At the motor end of a linear axis, one piece must hold the screw's thrust bearings and carry the customer's motor adapter. Lengths run from the beam's end face towards the motor, heights from the bed.

- Beam: 40 x 40 mm; M4 threads at ±15.5, heights 4.5 and 34; 3 mm dowels at ±17, height 25, standing out 4 mm.
- Screw axis: height 25. A 13.5 mm collar turns behind the bearings.
- Bearing pair: 26 mm across with 0.3 mm chamfers, from 23 to 39 mm, held by an M27 x 1 ring that reaches to 47 mm. Inside the ring, a lock nut on the screw holds the inner rings; its M3 set screw, at 44 mm, goes in from below before the ring. Seals lie inside 22 mm.
- Adapter: face at 48 mm; 30 mm pilot, 3 high; M4 on a 31 mm square.
- Rubber buffer: 24 mm tube, on the beam side.
- Cover strip: 31.5 x 0.6 mm, top at 40, with two ribs 1 mm deep under it, from 9.1 to 10.3 mm either side of the middle; its end is held here under a 1 mm plate.
- Thrust: 3.4 kN either way if the axis jams.
- Room: 45 mm wide; loads pass 57 mm above the bed.
- 1000 a year.

The pilot, ring thread and bearing seat must share one axis, so I mill the piece from 6061-T6 bar and cut all three in one set-up. A casting would need the same cuts and a die besides.

The bearings stop against a shoulder between 26 and 22.4 mm. Inside the bearing's chamfer, 113 mm² takes 3.4 kN at 30 MPa, and the relief clears the seals. A 15 mm passage lets the collar turn.

Four M4 screws hold the 13 mm rear flange to the beam. Hollows of 26 mm radius make room for their heads and leave 1.1 mm of wall at the thinnest line round the bearings. The key comes through 4 mm holes in the 8 mm front flange. The adapter's threads end blind in that flange.

Dowel holes are 3.02 mm, a close slip fit. A pocket 35 mm wide and 10 deep takes the strip's end, with two clamp screws from above. A threaded hole in the underside lets in the lock nut's set screw, then reaches the ring to lock it. The underside stands 0.3 mm off the bed, so the beam alone sits on it.

CAD program (CadQuery, mm):

```python
"""Drive housing. X = 0 is the beam's end face, with the motor towards -X; Z is the height above the bed."""

import math
import cadquery as cq

WIDTH = 40
AXIS_Z = 25  # screw axis above the bed
EDGE_R = 2  # long edges
LEAD_IN = 0.5
BED_GAP = 0.3  # the housing stands clear of the machine's bed
CORE = {3: 2.5, 4: 3.3, 5: 4.2}  # tap drills
CLEAR = {3: 3.4, 4: 4.5, 5: 5.5}  # clearance holes
PROFILE_H = 40
PORT_Y, PORT_ZS = 15.5, (4.5, 34)  # screw ports
PORTS = [(side * PORT_Y, z) for z in PORT_ZS for side in (-1, 1)]
PIN_D = 3
DOWELS = [(-17, AXIS_Z), (17, AXIS_Z)]
DOWEL_OUT = 4
DOWEL_D, DOWEL_HOLE = PIN_D + 0.02, DOWEL_OUT + 0.5  # reamed slip fit that locates the housing
REAM_STOCK, REAM_ROOM = 0.2, 0.6  # a blind reamed hole is drilled so much smaller and deeper
HOUSING_L, HOUSING_H = 48, 45
FRONT_FLANGE, REAR_FLANGE = 8, 13
WAIST_TOP_W, WAIST_ZS, WAIST_R = 14, (12, 25.5), 26  # flats that the four hollows leave, and the hollows' radius
PILOT_D, PILOT_H = 30, 3  # centres the motor's coupling housing
MOTOR_SQUARE, MOTOR_THREAD, MOTOR_HOLE = 31, 6, 7.2  # four blind M4 on a square about the shaft, for the coupling housing
MOTOR_HOLES = [(a * MOTOR_SQUARE / 2, AXIS_Z + b * MOTOR_SQUARE / 2) for a in (-1, 1) for b in (-1, 1)]
KEY_WAY_D = 4  # the key for the housing screws passes through the front flange
RECESS_D, RECESS_DEPTH = 27.4, 4
RING_D, RING_CORE, RING_THREAD = 27, 26.2, 6  # M27 x 1, its core opened to pass the bearings
FIXED_D = 26
FIXED_W = 8
FIXED_X = -39  # outer face of the bearing pair
SHOULDER_D, SHOULDER_L, PASSAGE_D = 22.4, 2, 15  # relief behind the bearings, and the way for screw and collar
LOCK_X = -44  # set screws of lock nut and retaining ring
CLAMP_X, CLAMP_Y = -4, 10  # set screws of the strip clamp
POCKET_W, POCKET_H, POCKET_DEPTH = 35, 2, 10  # takes the strip's end
RIB_HOLE_D, RIB_HOLE_Y, RIB_HOLE_Z = 2.5, 9.7, 39.2  # room for the strip's ribs
FACE_X = -HOUSING_L - PILOT_H
BUFFER_SEAT, BUFFER_SEAT_D = 4, 23.5
STRIP_T = 0.6
STRIP_Z = PROFILE_H - STRIP_T


def waist_centres():
    """(y, z) of the four hollows: arcs from the side flats to the top and bottom flats."""
    centres = []
    for side_z, flat_z in zip(WAIST_ZS, (0, HOUSING_H)):
        dy, dz = (WIDTH - WAIST_TOP_W) / 2, flat_z - side_z
        chord = math.hypot(dy, dz)
        out = math.sqrt(WAIST_R**2 - chord**2 / 4) / chord
        y, z = WIDTH / 2 - dy / 2 + out * abs(dz), side_z + dz / 2 + out * math.copysign(dy, dz)
        centres += [(-y, z), (y, z)]
    return centres


def main_bore():
    """Everything turned about the screw axis, from the motor's end to the beam's."""
    ring_end = FACE_X + RECESS_DEPTH + RING_THREAD
    bearing_end = FIXED_X + 2 * FIXED_W
    profile = [
        (FACE_X, 0),
        (FACE_X, RECESS_D / 2 + 0.3),
        (FACE_X + 0.3, RECESS_D / 2),
        (FACE_X + RECESS_DEPTH, RECESS_D / 2),
        (FACE_X + RECESS_DEPTH, RING_D / 2),
        (ring_end, RING_D / 2),
        (ring_end, RING_CORE / 2),
        (FIXED_X - LEAD_IN, RING_CORE / 2),
        (FIXED_X - LEAD_IN + (RING_CORE - FIXED_D) / 2, FIXED_D / 2),
        (bearing_end, FIXED_D / 2),
        (bearing_end, SHOULDER_D / 2),
        (bearing_end + SHOULDER_L, SHOULDER_D / 2),
        (bearing_end + SHOULDER_L, PASSAGE_D / 2),
        (-BUFFER_SEAT, PASSAGE_D / 2),
        (-BUFFER_SEAT, BUFFER_SEAT_D / 2),
        (-LEAD_IN, BUFFER_SEAT_D / 2),
        (0, BUFFER_SEAT_D / 2 + LEAD_IN),
        (0, 0),
    ]
    return (
        cq.Workplane("XZ", origin=(0, 0, AXIS_Z))
        .polyline(profile)
        .close()
        .revolve(360, (0, 0, 0), (1, 0, 0))
    )


def strip_pocket():
    """Takes the end of the strip, with its ribs."""
    slot = (
        cq.Workplane("YZ", origin=(0, 0, STRIP_Z + POCKET_H / 2))
        .slot2D(POCKET_W, POCKET_H)
        .extrude(-POCKET_DEPTH)
    )
    ribs = (
        cq.Workplane("YZ")
        .pushPoints([(-RIB_HOLE_Y, RIB_HOLE_Z), (RIB_HOLE_Y, RIB_HOLE_Z)])
        .circle(RIB_HOLE_D / 2)
        .extrude(-POCKET_DEPTH)
    )
    return slot.union(ribs)


beam_end = cq.Workplane("YZ")
waist_end = cq.Workplane("YZ", origin=(-REAR_FLANGE, 0, 0))
motor_end = cq.Workplane("YZ", origin=(-HOUSING_L, 0, 0))
top = cq.Workplane("XY", origin=(0, 0, HOUSING_H))
bed = cq.Workplane("XY")

housing = (
    cq.Workplane("XY", origin=(-HOUSING_L, 0, BED_GAP))
    .box(HOUSING_L, WIDTH, HOUSING_H - BED_GAP, centered=(False, True, False))
    .edges("|X")
    .fillet(EDGE_R)
    .copyWorkplane(waist_end)
    .pushPoints(waist_centres())
    .circle(WAIST_R)
    .cutBlind(FRONT_FLANGE + REAR_FLANGE - HOUSING_L)
    .copyWorkplane(motor_end)
    .pushPoints([(0, AXIS_Z)])
    .circle(PILOT_D / 2)
    .extrude(-PILOT_H)
    .faces("<X")
    .edges()
    .chamfer(0.3)
    .cut(main_bore())
)

# screw ports
housing = (
    housing.copyWorkplane(beam_end)
    .pushPoints(PORTS)
    .hole(CLEAR[4], REAR_FLANGE)
    .copyWorkplane(motor_end)
    .pushPoints(PORTS)
    .circle(KEY_WAY_D / 2)
    .cutBlind(FRONT_FLANGE)
)

# threads for the coupling housing
housing = (
    housing.copyWorkplane(motor_end)
    .pushPoints(MOTOR_HOLES)
    .circle(4 / 2)
    .cutBlind(MOTOR_THREAD)
    .copyWorkplane(motor_end)
    .pushPoints(MOTOR_HOLES)
    .circle(CORE[4] / 2)
    .cutBlind(MOTOR_HOLE)
)

# reamed dowel holes, with the drilled room under them
housing = (
    housing.copyWorkplane(beam_end)
    .pushPoints(DOWELS)
    .cskHole(DOWEL_D, DOWEL_D + 2 * 0.3, 90, DOWEL_HOLE)
    .copyWorkplane(beam_end)
    .pushPoints(DOWELS)
    .hole(PIN_D - REAM_STOCK, DOWEL_HOLE + REAM_ROOM)
)

# strip pocket and set screws
housing = (
    housing.cut(strip_pocket())
    .copyWorkplane(top)
    .pushPoints([(CLAMP_X, -CLAMP_Y), (CLAMP_X, CLAMP_Y)])
    .cskHole(3, 3 + 2 * LEAD_IN, 90, HOUSING_H - STRIP_Z - POCKET_H)
    .copyWorkplane(bed)
    .pushPoints([(LOCK_X, 0)])
    .circle(4 / 2)
    .cutBlind(AXIS_Z)
)

result = housing
```
